- Carries a reagent dispenser's lift column and lift motor on a ball-rail block, which a screw shifts 10 mm along x to reach other well rows.
- Origin: centre of the block's top, x rearward, z up. The block is 45.4 mm long (x) and 27 wide, with M3 threads 3.5 deep at x ±10, y ±10. Its reference edge is at y 13.5.
- Column: 40 wide, 10 thick, stands on z 0 against the plane y 17.5, with M4 screws at x ±15, z 7 and 23.
- Row nut: axis along x at y 0, z 17. Body 10.2, flange 22 seated at x 21, M3 screws 8 above and below the axis.
- Lift motor: NEMA 17, 34 long, shaft upward at y −36.5. The deck lies at z −13; the lift nut descends to z 33.5.
- The lift can press 100 N, 139 mm ahead of the origin.
- Dry interior, 300 a year.

The foot has to tie a rail block, a column, a nut and a motor together squarely, so it is one milled piece of 6061-T6, left bare in the dry interior.

- **Squareness:** a lip 2.5 mm deep lies against the block's reference edge. It runs on 4 mm past the column face, and the column stands on this ledge.
- **Body:** 42 mm long, it covers nearly the whole block and so spreads the 13.9 Nm (100 N x 139 mm). It is 30 mm high, because the nut's 22 mm flange spans z 6 to 28.
- **Motor shelf:** the motor hangs under a 6 mm shelf at the top. Its lower end is then at z −10, 3 mm above the deck, and the lift nut stops 3.5 mm above the shelf.
- **Shelf strength:** at the root, 100 N x 22.5 mm on 42 x 6²/6 = 252 mm³ gives 9 N/mm².
- **Screws:** the four long M3 screws have their heads sunk 3 mm.

CAD program (FreeCAD, mm):

```python
"""Lift foot."""

import FreeCAD as App
import Part
from FreeCAD import Vector

UP = Vector(0, 0, 1)
BACK = Vector(1, 0, 0)
LEFT = Vector(0, 1, 0)
PITCH = {2.5: 0.45, 3: 0.5, 4: 0.7, 6: 1, 8: 1.25}
CLEAR = {2.2: 2.5, 2.5: 2.9, 3: 3.4, 4: 4.5}
block_w = 27
block_h = 13
long_holes = [(x, y) for x in (-10, 10) for y in (-10, 10)]
nema17 = (42.3, 34, 22, 5)
nema17_holes = [(x, y) for x in (-15.5, 15.5) for y in (-15.5, 15.5)]
nut_bore = 10.5
nut_holes = (-8, 8)
row_y = 7
foot_half, foot_top, shelf_t, screw_y, row_nut_z = 21, 30, 6, -36.5, 17
column_screws = [(x, z) for x in (-15, 15) for z in (7, 23)]
arm_y = 8.5
arm_t = 3

column_y = arm_y + arm_t + block_h
LIFT_MOTOR = Vector(0, screw_y, foot_top)
ROW_NUT = Vector(foot_half, 0, row_nut_z)


def block(x, y, z):
    """A box between two limits on each axis."""
    return Part.makeBox(x[1] - x[0], y[1] - y[0], z[1] - z[0], Vector(x[0], y[0], z[0]))


def both(half):
    return -half, half


def holes(points, d, deep, out=UP):
    """Holes that go in from each point, against the direction out."""
    return [Part.makeCylinder(d / 2, deep, p - out * deep, out) for p in points]


def tapped(points, d, deep, out=UP):
    return holes(points, d, deep, out) + holes(points, d - PITCH[d], deep + 2 * PITCH[d], out)


side = column_y - row_y
foot = block(both(foot_half), (-14, side), (0, foot_top)).multiFuse([
    block(both(foot_half), (block_w / 2, side + 4), (-2.5, 0)),  # lies against the block's reference edge, and the column stands on it
    block(both(foot_half), (screw_y - foot_half, side), (foot_top - shelf_t, foot_top)),
]).removeSplitter()

block_screws = [Vector(x, y, foot_top) for x, y in long_holes]
cuts = holes(block_screws, CLEAR[3], foot_top)
cuts += holes(block_screws, 6, 3)
cuts += holes([LIFT_MOTOR], nema17[2] + 0.4, shelf_t)
cuts += holes([LIFT_MOTOR + Vector(x, y, 0) for x, y in nema17_holes], CLEAR[3], shelf_t)
cuts += holes([ROW_NUT], nut_bore, 2 * foot_half, BACK)
cuts += tapped([ROW_NUT + Vector(0, 0, z) for z in nut_holes], 3, 6.5, BACK)
cuts += tapped([Vector(x, side, z) for x, z in column_screws], 4, 8, LEFT)

for hole in cuts:
    foot = foot.cut(hole)

result = foot.removeSplitter()
Part.show(result)
```
